- A harvester's crew works under a pitched cloth roof. This rail runs the roof's full length of 3,054 mm: one at each eave and one at the ridge. Three a year, all alike if possible.
- From the rear end, posts or rafters meet it at 19, 516, 1,149, 2,092 and 3,035 mm. They are 38.1 mm square. One eave has no post at 19 mm.
- The cloth comes in three widths of 1,018 mm. At the eaves, each has two 8.5 mm eyelets, 339 mm to either side of its middle and 19 mm below the rail's top. The cloth must come off for repair.
- Someone may hang on it: 1 kN in the middle of a bay.
- Rain and wind.

The longest bay is 943 mm. With 1 kN in its middle, the bending moment is 236 N m, and a 38.1 mm square tube with a 2.4 mm wall sees about 66 MPa. Where the rear post is missing, 1 kN at the free end gives about 140 MPa. S355 takes both. The tube is as wide as the posts and rafters it is welded to, and flush with them, except that at the eaves the sloping rafters' ends stand 9 mm above its top.

The wall is too thin for a lasting M5 thread. I drill 7 mm holes for blind rivet nuts instead, so the cloth can be unscrewed many times. There are six places, at 170, 848, 1,188, 1,866, 2,206 and 2,884 mm from the rear end, on the tube's mid-height.

The holes pass through both side walls. The same rail then fits the left or right eave without turning it end for end. At the ridge they stay empty, which is simpler than keeping a second kind of rail.

The model, in FreeCAD:

```python
"""Roof rail. Its middle line is the z axis, with the rear end at z = 0; +x is up."""

import FreeCAD as App
import Part
from FreeCAD import Vector

Y = Vector(0, 1, 0)
SQ38 = (38.1, 38.1, 2.4)  # w, h, wall
H38 = SQ38[0] / 2  # half width
RIVET_HOLE = 7
POST_X = (917, 1550, 2493, 3436)
ROOF_REAR = 401
ROOF_FRONT = POST_X[3] + H38
ROOF_PANEL = (ROOF_FRONT - ROOF_REAR) / 3  # the roof is three widths of cloth, to fit the cutting table
ROOF_SCREWS = [k * ROOF_PANEL / 3 for k in (-1, 1)]


def rounded_bar(w, h, length, radius):
    box = Part.makeBox(w, h, length, Vector(-w / 2, -h / 2, 0))
    return box.makeFillet(radius, [e for e in box.Edges if e.BoundBox.ZLength > length / 2])


def bar(section, length, bores=()):
    """A sawn length of stock along z. bores: (middle, way, diameter, length)."""
    w, h, wall = section
    piece = rounded_bar(w, h, length, 2 * wall)
    piece = piece.cut(rounded_bar(w - 2 * wall, h - 2 * wall, length, wall))
    holes = [Part.makeCylinder(d / 2, long, middle - way * (long / 2), way) for middle, way, d, long in bores]
    return piece.cut(holes) if holes else piece


# Holes through both side walls
bores = [(Vector(0, 0, ROOF_PANEL * (k + 0.5) + x), Y, RIVET_HOLE, 200) for k in range(3) for x in ROOF_SCREWS]

result = bar(SQ38, ROOF_FRONT - ROOF_REAR, bores)
Part.show(result)
```
